- One-way flap in the floor of a pool robot's debris basket. Flow opens it; it keeps the debris in when the pump stops and when the robot is lifted out.
- Datum: the middle of a row of three screw bosses; y toward the opening, z up from their tops, mm.
- Bosses for 2.9 screws at x −70, 0 and 70.
- Opening: level with the bosses' tops, 175.4 wide, from y 4.8 to 27.2, with a rim about 2 wide.
- A clamp strip, 175 long, covers y −4.5 to 3.5.
- At least 10 m³/h comes up through the opening; the flap should swing to about 60°.
- Lifted out, it bears some 130 of water: 5 N over the opening.
- Sand, leaves, chlorine. 20,000 a year.

It must bend easily in one place and resist bending elsewhere, so it has two thicknesses. One silicone pressing does both, with no pin for sand to jam.

The hinge is 1 mm thick and 5 mm long, between the clamp strip and the body. With silicone of 3 MPa it takes about 10 N mm to reach 60°, roughly what the stream gives; the opening angle is still to be tested.

The body is 3 mm thick. Under the 5 N of water it sags about 0.6 mm across the 22 mm opening. At 1 mm it would sag 27 times as much and be pushed through.

The flap is 183 mm wide and ends at y 32, so it laps the opening by nearly 4 mm at the sides and almost 5 mm at the far edge. It still closes if it sits a little askew. The underside is flat, to seal on the rim.

CAD program (FreeCAD, mm):

```python
"""Inlet flap. A silicone flap on the throat; its screws lie on y = 0. It bends at a thin hinge, and its thick body bears the water above it when the robot is lifted out."""

from math import radians, tan
import FreeCAD as App
import Part
from FreeCAD import Vector

DRAFT = 0.7  # degrees, where a block isn't given its own; the flap's body has 10
SMALL_CLEAR = 3.2
INLET_Y, INLET_W, INLET_L = -72, 175, 22  # inlet in the robot's floor: y from the robot's middle, as is VALVE_Y; width, length
VALVE_T = 1
VALVE_BODY = 3
VALVE_LAP = 4.5
VALVE_Y, VALVE_SCREWS = INLET_Y - INLET_L / 2 - 5, (-70, 0, 70)


def lean(height, angle=DRAFT):
    return abs(height) * tan(radians(angle))


def rounded_rectangle(x, y, z, w, l, r):
    """A wire about x, y at height z: w by l with corners r."""
    dx, dy = w / 2 - r, l / 2 - r
    centres = [(x + dx, y + dy), (x - dx, y + dy), (x - dx, y - dy), (x + dx, y - dy)]
    arcs = [
        Part.makeCircle(r, Vector(cx, cy, z), Vector(0, 0, 1), 90 * i, 90 * (i + 1))
        for i, (cx, cy) in enumerate(centres)
    ]
    edges = []
    for arc, following in zip(arcs, arcs[1:] + arcs[:1]):
        edges += [arc, Part.makeLine(arc.Vertexes[-1].Point, following.Vertexes[0].Point)]
    return Part.Wire(edges)


def block(x, y, w, l, r, z0, z1, angle=DRAFT):
    """A drafted block about x, y: w by l with corners r at z0, narrowing toward z1 (widening if the angle is negative)."""
    rims = []
    for z, less in ((z0, 0), (z1, lean(z1 - z0, angle))):
        rims.append(rounded_rectangle(x, y, z, w - 2 * less, l - 2 * less, r - less))
    return Part.makeLoft(rims, True, True)


hinge, end = 8.5, INLET_Y + (INLET_L + 1) / 2 + VALVE_LAP - VALVE_Y
outline = rounded_rectangle(0, (end - 5) / 2, 0, INLET_W + 8, end + 5, 3)
valve = Part.Face(outline).extrude(Vector(0, 0, VALVE_T))
for x in VALVE_SCREWS:
    valve = valve.cut(Part.makeCylinder(SMALL_CLEAR / 2, VALVE_T + 2, Vector(x, 0, -1)))
body = block(0, (hinge + end - 0.5) / 2, INLET_W + 7, end - 0.5 - hinge, 2.5, VALVE_T, VALVE_BODY, 10)
valve = valve.fuse(body).removeSplitter()

result = valve
Part.show(result)
```
